- The rotating plate that joins a desk robot's neck to its yaw shaft. It turns 90° to either side and must be stopped about 5° later.
- Datum: yaw axis, heights from the desk.
- Below: shaft flange 42 mm across, top at 65.5 mm, with M3 threads at radius 16.5, at 45° and every 90°.
- Around: fixed deck with an 87.6 mm opening, top at 66 mm.
- Above: two flat feet of the neck at height 68. They cover the shaft's screws, and are held by M3 screws at (−21, −17), (−21, 31), (8, −33) and (17, 31).
- Fixed stop at 180°: radius 38, 7 mm radially by 10 mm across, top at 61.5 mm.
- Drive stall torque 2.9 N m.
- Indoors, 50 a year.

A disc 86 mm across leaves 0.8 mm to the deck all round, and its top stands 2 mm proud of it.

It is 5.5 mm thick. A recess 42.3 mm across and 3 mm deep drops over the shaft's flange and centres the plate, leaving 2.5 mm above it. The neck's feet lie right over those four screws, so they are countersunk flush. The feet's own screws go into heat-set inserts, in holes right through the plate. At (17, 31) and (8, −33) a stop lug covers part of the hole's lower end, so no screw may reach more than 5.5 mm into the plate.

Two lugs hang below at radius 38, at ±68°. Lug and stop are each 10 mm wide, so they meet after about 95°. They touch at their inner corners, 35 mm from the axis, so at stall the lug takes 2.9 / 0.035 = 83 N, about 3 mm from its root: 2 MPa on the full 7 by 10 mm, and about 3 MPa where an insert's hole cuts into the root.

PETG, printed on its top face: the seat for the feet comes out flat, and recess and lugs point up, so nothing needs support. Only the lugs' corners over the holes at (17, 31) and (8, −33) start in the air, by up to about 3 mm; trim whatever sags into those holes before the inserts go in.

The part in build123d (millimetres):

```python
"""Turntable."""

import math
from build123d import *

LEAD_IN = 0.4
M3_CLEAR = 3.4
M3_INSERT = 4.0
M3_SINK = 6.8  # ISO 10642
ARM_X = -5
SHOULDER_Y = 10
YAW_WIDTH = 7
YAW_UPPER_Z = 54
HUB_STEP, HUB_FLANGE_D, HUB_FLANGE_T, HUB_SCREW_R = 0.5, 42, 4, 16.5
STOP_R = 38
STOP_L = 7
STOP_W = 10
STOP_ANGLE = 68
TURNTABLE_R, TURNTABLE_Z, TURNTABLE_T = 43, 68, 5.5
YAW_TOP = YAW_UPPER_Z + YAW_WIDTH
HUB_TOP = YAW_TOP + HUB_STEP + HUB_FLANGE_T
LEFT_FOOT_SCREWS, RIGHT_FOOT_SCREWS = [(-16, -27), (-16, 21)], [(13, -43), (22, 21)]  # all four are reached with the neck complete


def polar(radius, angle):
    return radius * math.cos(math.radians(angle)), radius * math.sin(math.radians(angle))


def circle_of(radius, count, start=0):
    return [polar(radius, start + 360 * k / count) for k in range(count)]


HUB_SCREWS = circle_of(HUB_SCREW_R, 4, 45)
BELOW = (Align.CENTER, Align.CENTER, Align.MAX)

low = TURNTABLE_Z - TURNTABLE_T
with BuildPart() as table:
    with Locations((0, 0, TURNTABLE_Z)):
        Cylinder(TURNTABLE_R, TURNTABLE_T, align=BELOW)
    chamfer(table.edges().filter_by(GeomType.CIRCLE), LEAD_IN)
    with Locations((0, 0, HUB_TOP)):
        Cylinder(HUB_FLANGE_D / 2 + 0.15, TURNTABLE_T, align=BELOW, mode=Mode.SUBTRACT)
    chamfer(table.faces().sort_by(Axis.Z)[0].inner_wires()[0].edges(), LEAD_IN)
    with Locations(*[Location((*polar(STOP_R, a), low), (0, 0, a)) for a in (-STOP_ANGLE, STOP_ANGLE)]):  # stop lugs
        Box(STOP_L, STOP_W, 5, align=BELOW)
    with Locations(*[(x, y, TURNTABLE_Z) for x, y in HUB_SCREWS]):
        CounterSinkHole(M3_CLEAR / 2, M3_SINK / 2, TURNTABLE_T, 90)
    with Locations(*[(ARM_X + x, SHOULDER_Y + y, TURNTABLE_Z) for x, y in LEFT_FOOT_SCREWS + RIGHT_FOOT_SCREWS]):
        Hole(M3_INSERT / 2, TURNTABLE_T)

result = table.part
```
